A tug's tiller is held upright by a steel tooth that must not move down until the driver frees it by hand.
1. Datum: an M6 stud on a flat plate; x across, y up, in mm.
2. The tooth is 8 wide about x 0, and its tip stays at least 1 off the plate, 1.7 at its lower edge. At rest it fills y -16.6 to -29.6 at its tip, and its top slopes up to y -13.6 at 6 off the plate; it may rise 4.5.
3. Below lies a fixed seat, 6 thick, on the same plate. Its edge is an arc of radius 52.2 about the stud, cut by a slot 10 wide in which the tooth runs down.
4. Locked, the tooth presses down with 5,500 N.
5. A swing of 20° frees it. The finger knob has an M6 thread.
6. If the tooth comes up from below while locked, it must pass by itself.
7. A sensor looks for metal at x -31 to -21, y -30 to -51, only when locked.
8. Side walls at x ±37. 60 a year.

The stud can't take 5,500 N, so the load has to go from tooth to seat through the lever. It is a flat plate of 6 mm S355, laser-cut, with a hook between radii 30.5 and 52 about the pivot. The tooth reaches over 4.3 of the 6 mm, so 8 × 4.3 mm lie under it, which would be 160 MPa if all of it bore. But only its two edges bear, as the hook's top is an arc, 0.26 mm hollow under the flat tooth. They sink in by a few tenths, until 15.5 of the 34 mm² carry the load at the yield of 355 MPa, and then hold.

The hook rests on the seat on one side of the slot, and a leg at the lever's other edge rests on the far side. The pivot hole is 6.8 mm on a 6 mm stud. This play is more than the 0.2 mm gap to the seat, so hook and leg settle there and the stud stays free.

A window above the hook is there for the tooth to rise in, and turned by 20° a slot between hook and leg lets it down. The window reaches up to radius 8, which is `hub` in the program. If it ended at 10.5, the tooth's sloping top would meet that edge after 3.1 of the 4.5 mm. Radius 8 clears the risen tooth by 1.1 mm and leaves 4.6 mm round the pivot hole. Under the hook is a ramp, 10.5 mm across in 20 mm of height. A rising tooth pushes the lever aside on it. The leg is also what the sensor sees.

The model, in CadQuery:

```python
"""Lock lever. Upright, its hook lies under the tiller's tooth and on the seat; swung over, it lets the tooth go down.
Shut with the tiller down, it is pushed open by the tooth, which comes up against the ramp under the hook."""

import cadquery as cq

LUG_T = 8
LOCK_KNOB = (-8, 44)
LOCK_T = 6
LOCK_SWING = 20
HOOK = (30.5, 52)
HOOK_RAMP = [(-4.5, -32), (6, -52)]


def outline(points):
    """A plate on a polygon; a third number rounds that corner."""
    plate = cq.Workplane("XY").polyline([p[:2] for p in points]).close().extrude(LOCK_T)
    for p in points:
        if len(p) > 2:
            corner = cq.selectors.NearestToPointSelector((p[0], p[1], LOCK_T / 2))
            plate = plate.edges("|Z").edges(corner).fillet(p[2])
    return plate


def span(u0, u1, v0, v1):
    return cq.Workplane("XY").box(u1 - u0, v1 - v0, LOCK_T, centered=False).translate((u0, v0, 0))


def swung(body):
    return body.rotate((0, 0, 0), (0, 0, 1), -LOCK_SWING)


half, (x, y), hub = LUG_T / 2, LOCK_KNOB, 8  # the risen tooth's top comes to 9.1 below the pivot
lever = outline([(x - 11, y + 14, 9), (x - 11, 0, 20), (-31, -28, 6), (-31, -60), (15, -60), (15, -12, 10), (26, 2, 10), (26, 30, 14), (x + 11, 30, 3), (x + 11, y + 14, 9)])

# the lower end is round about the pivot
below = (
    cq.Workplane("XY")
    .moveTo(-HOOK[1], 0)
    .threePointArc((0, -HOOK[1]), (HOOK[1], 0))
    .lineTo(HOOK[1] + 10, 0)
    .lineTo(HOOK[1] + 10, -70)
    .lineTo(-HOOK[1] - 10, -70)
    .lineTo(-HOOK[1] - 10, 0)
    .close()
    .extrude(LOCK_T)
)

window = (
    cq.Workplane("XY")
    .circle(HOOK[0])
    .circle(hub)
    .extrude(LOCK_T)
    .intersect(span(-50, half, -50, 0))
    .intersect(swung(span(-half, 50, -50, 0)))
)

tip, heel = HOOK_RAMP
ramp = outline([tip, heel, (heel[0], -60), (-18, -60), (-10, -29), (tip[0], -29)])

result = (
    lever.cut(below)
    .cut(window)
    .cut(swung(span(-half, half + 1, -70, -hub - 2)))
    .cut(ramp)
    .pushPoints([(0, 0)])
    .circle(6.8 / 2)  # loose on its stud, so that the hook settles on the seat
    .cutThruAll()
    .pushPoints([LOCK_KNOB])
    .circle(6 / 2)
    .cutThruAll()
)
```
